The lid of a parking robot's module covers drives and electronics, keeps drips from wet cars out, and comes off for every service; 100 are needed a year. Measured from the module's middle, it lies on steel at one level: 8 mm walls across at ±574 and ±776, a rib along the centreline, walls lengthwise at ±384 and a bridge plate between ±252. It may reach ±500 sideways, and from −785, where the nose begins, to 865, but the roller arms that lie folded along both long edges, 200 to 565 either side of the middle, must stay open from above; a foam strip 8 wide and 6 thick runs round a rectangle 508 wide and 1,148 long and must be held down to 4, and car floors may pass only 18 mm above the steel.

The lid bears no car, but is lifted off often, so weight counts. In 3 mm aluminium 5052 it weighs about 12 kg, where steel would weigh 36. It stays flat, so it is laser-cut without bends and powder-coated.

The foam pushes up all round, so 26 countersunk M4 screws hold the sheet down. They sit on the walls, the rib and the bridge, all outside the strip's rectangle, so no screw hole leads into the sealed bay. The countersinks are 2.2 mm deep and fit within the sheet, so nothing stands up to catch on a car.

The sheet is 1,000 × 1,650. Four notches in its long edges, up to 98 deep, leave the folded arms open from above. All outer corners have a 4 mm radius.

The model, in CadQuery:

```python
"""Deck."""

import cadquery as cq

BOTH = (1, -1)
HALF_WIDTH = 500
FRONT = -785
REAR = 865
SKIN = 3  # deck and nose
NOTCH = [(500, 200), (428, 250), (402, 525), (500, 565)]  # over each folded arm
POCKET_X = 384
CROSS_WALL_Y = 574
END_WALL_Y = 776
WALL_SCREW_X = (-460, -275, 275, 460)
POCKET_SCREW_Y, RIB_SCREW_Y, BRIDGE_SCREW_AT = 400, 592, (268, 185)  # the deck's screws stand on steel, outside the sealing strip
CLEAR = {3: 3.4, 4: 4.5, 5: 5.5, 6: 6.6, 8: 9, 10: 11}


def both_sides(half):
    return [*half, *((-x, y) for x, y in reversed(half))]


def both_ends(half):
    return [*((x, -y) for x, y in reversed(half)), *half]


DECK_SCREWS = [*((x, s * y) for x in WALL_SCREW_X for y in (CROSS_WALL_Y, END_WALL_Y) for s in BOTH), *((0, s * RIB_SCREW_Y) for s in BOTH),
               *((s * x, e * y) for x, y in (BRIDGE_SCREW_AT, (POCKET_X, POCKET_SCREW_Y)) for s in BOTH for e in BOTH)]

result = (
    cq.Workplane("XY")
    .polyline(both_sides([(HALF_WIDTH, FRONT), *both_ends(NOTCH), (HALF_WIDTH, REAR)]))
    .close()
    .extrude(SKIN)
    .edges("|Z")
    .fillet(4)
    .faces(">Z")
    .workplane(origin=(0, 0, SKIN))
    .pushPoints(DECK_SCREWS)
    .cskHole(CLEAR[4], 2.24 * 4, 90)
)
```
